Four idle rollers guide a dust-sealing belt round the ends of a linear slide.

- Belt: polyurethane, 20 mm wide and 0.8 mm thick, under 20 N, turning 90° round each roller at up to 972 mm/s. It should stay centred without side flanges.
- Bearings: two per roller, 5 by 11 by 5 mm, with their outer faces 21 mm apart. Their outer rings turn with the roller.
- Between the bearings the axle has a collar 6.5 mm in diameter and 11 mm long.
- Side cheeks stand 23 mm apart. A wall stands 13 mm from the axle, which may move 4 mm toward it, so roller and belt together must stay within 9 mm of the axis.
- Dry, clean surroundings with no lubrication of the belt.
- 1,200 a year.

The load is light: a 90° turn at 20 N presses with 20 × √2 = 28 N, or 14 N a bearing. The shape is therefore set by the belt and the room. At 15 mm diameter, roller and belt reach 8.3 mm from the axis, inside the 9 mm allowed.

The face is crowned, 15 mm in the middle and 14.6 mm at the ends, which draws the belt toward the centre without flanges that would rub its edges.

Each end has a bearing seat 5 mm deep. It is bored to 10.92 mm, so the 11 mm ring is held by a light press in the plastic. At the ends the wall round it is 1.8 mm. A 9.5 mm bore between the seats leaves shoulders for the outer rings and clears the axle's collar by 1.5 mm.

Acetal is light, runs clean against the belt and turns well from rod. Turning gives the crown and both seats without a mould.

The model, in CadQuery:

```python
"""Roller."""

import cadquery as cq

EDGE_BREAK = 0.3
ROLLER_BEARING = (5, 6.9, 11, 5)  # 685
ROLLER_D = 15
ROLLER_CROWN = 0.2
ROLLER_L = 21
ROLLER_BORE = 9.5
ROLLER_SEAT = ROLLER_BEARING[2] - 0.08

end, rim = ROLLER_L / 2, ROLLER_D / 2 - ROLLER_CROWN
bore, seat = ROLLER_BORE / 2, ROLLER_SEAT / 2
shoulder = end - ROLLER_BEARING[3]

result = (
    cq.Workplane("XZ")
    .moveTo(rim, -end)
    .threePointArc((ROLLER_D / 2, 0), (rim, end))
    .lineTo(seat + EDGE_BREAK, end)
    .lineTo(seat, end - EDGE_BREAK)
    .lineTo(seat, shoulder)
    .lineTo(bore, shoulder)
    .lineTo(bore, -shoulder)
    .lineTo(seat, -shoulder)
    .lineTo(seat, -end + EDGE_BREAK)
    .lineTo(seat + EDGE_BREAK, -end)
    .close()
    .revolve(360, (0, 0, 0), (0, 1, 0))
)
```
